Shoulder slew and shoulder lift of our underwater arm use the same can, 24 a year. It encloses the drive in oil at up to 0.55 bar over the sea and passes up to 176 N m from the front housing to two clamp rings.

Measured from its front end, it's 127 long between the shoulders of front housing and rear cap. Both have spigots 18 long: 109.1 in diameter for 9 mm, then 107.9, with an O-ring 11.5 to 14.3 from the shoulder. Countersunk M4 screws hold them, 6 mm from each end: four in front at 45° to the key, three behind. The drive inside is 107 across and is covered by sliding the can over it. The clamp rings have a 116 bore and lie within 0 to 16 and 84 to 100. A 4 mm key point comes in through the front ring, 6 mm from the end.

The tube itself hardly feels the load: 176 N m in a 116 mm tube with a 4 mm wall is about 2 MPa of shear. The four front screws take about 800 N each. The screw heads set the wall. Their countersinks are 2.6 mm deep, and the heads must lie below the surface, because the front clamp ring slides over them.

The bore is 108, which clears the drive. Each mouth is opened to 109.2 for 9.2 mm, where the screw holes break through, then narrows by an 18° ramp. So the O-ring never drags over a hole's edge and is squeezed gently.

Outside, the can is 0.06 under the rings' 116, so that they slide on before they're pinched. A 4.1 mm hole takes the key point, ahead of the O-ring, and sets the joint's angle.

It's turned from 6061 tube in two chuckings, drilled in a jig and hard anodised for the sea.

The part in CadQuery (millimetres):

```python
"""Large joint tube. Its front end lies at z = 30 and its rear end at z = 157; the key's hole is at +x."""

import math
import cadquery as cq

SPIGOT_L = 18
SPIGOT_SCREW = 6
COUNTERSINK_D = 9.76
RELIEF, RELIEF_L, RAMP_L = 1.2, 9, 2  # a bore is so much wider where screws cross it, and an O-ring passes their holes untouched
DRIVE_T = 8
JOINT_WALL = 4
CAN_PLAY = 0.06
REDUCER_Z = 12
KEY_D = 4
BRAKE_L = 14
SLEEVE_WEB = 9
END_PLATE_T = 8


class JointSize:
    """All sizes of a joint, from those of its can, reducer and motor. winding: each end's overhang."""

    def __init__(self, can, pilot_l, flange, stack, winding, key_angle=0):
        self.can, self.key_angle = can, key_angle
        self.bore = can - 2 * JOINT_WALL
        self.flange_z = REDUCER_Z + pilot_l
        self.tube_z, self.sleeve_z = self.flange_z - SPIGOT_L, self.flange_z + flange
        self.stack_z = self.sleeve_z + SLEEVE_WEB + winding + 1
        self.plate_z = self.stack_z + stack + winding + 5
        self.brake_z = self.plate_z + END_PLATE_T
        self.servo_z = self.brake_z + BRAKE_L
        self.tube_end = self.servo_z + 2 * DRIVE_T + SPIGOT_L


def circle(diameter, count, start=0):
    angles = [math.radians(start + 360 * k / count) for k in range(count)]
    return [(diameter / 2 * math.cos(a), diameter / 2 * math.sin(a)) for a in angles]


LARGE = JointSize(116, pilot_l=36, flange=10, stack=18, winding=5)  # slew and lift
CLEAR = {3: 3.4, 4: 4.5, 5: 5.5, 6: 6.6, 8: 9, 10: 11}
UP = (0, 0, 1)


def relieved_bore(bore, mouth, way, length=RELIEF_L):
    """Corners of a bore's mouth: a relief where the screws cross it, and an 18 degree ramp to the sealing face."""
    wide = (bore + RELIEF) / 2
    return [(wide, mouth), (wide, mouth + way * (length + 0.2)), (bore / 2, mouth + way * (length + RAMP_L))]


def radial(diameter, z, count=3, start=0):
    """Workplanes around the can, each facing out of the work."""
    return [cq.Workplane(cq.Plane((x, y, z), UP, (x, y, 0))) for x, y in circle(diameter, count, start)]


def can_screws(size, diameter):
    """Those of the nose carry the joint's torque; those of the cap only hold it in."""
    return radial(diameter, size.tube_z + SPIGOT_SCREW, 4, 45), radial(diameter, size.tube_end - SPIGOT_SCREW)


size = LARGE

rim = (size.can - CAN_PLAY) / 2
can = (
    cq.Workplane("XZ")
    .polyline([
        *relieved_bore(size.bore, size.tube_z, 1)[::-1],
        (rim, size.tube_z),
        (rim, size.tube_end),
        *relieved_bore(size.bore, size.tube_end, -1),
    ])
    .close()
    .revolve(360, (0, 0, 0), (0, 1, 0))
)
can = can.faces("<Z or >Z").edges(cq.selectors.RadiusNthSelector(0)).chamfer(0.6)
can = can.faces("<Z or >Z").edges(cq.selectors.RadiusNthSelector(-1)).chamfer(0.4)

# Seats for countersunk M4 screws in the wall of a can.
for row in can_screws(size, size.can):
    for place in row:
        can = can.copyWorkplane(place).cskHole(CLEAR[4], COUNTERSINK_D, 90, depth=6)

for place in radial(size.can, size.tube_z + SPIGOT_SCREW, 1, size.key_angle):
    can = can.copyWorkplane(place).hole(KEY_D + 0.1, 6)  # for the key screw's point, outside the O-ring

result = can
```
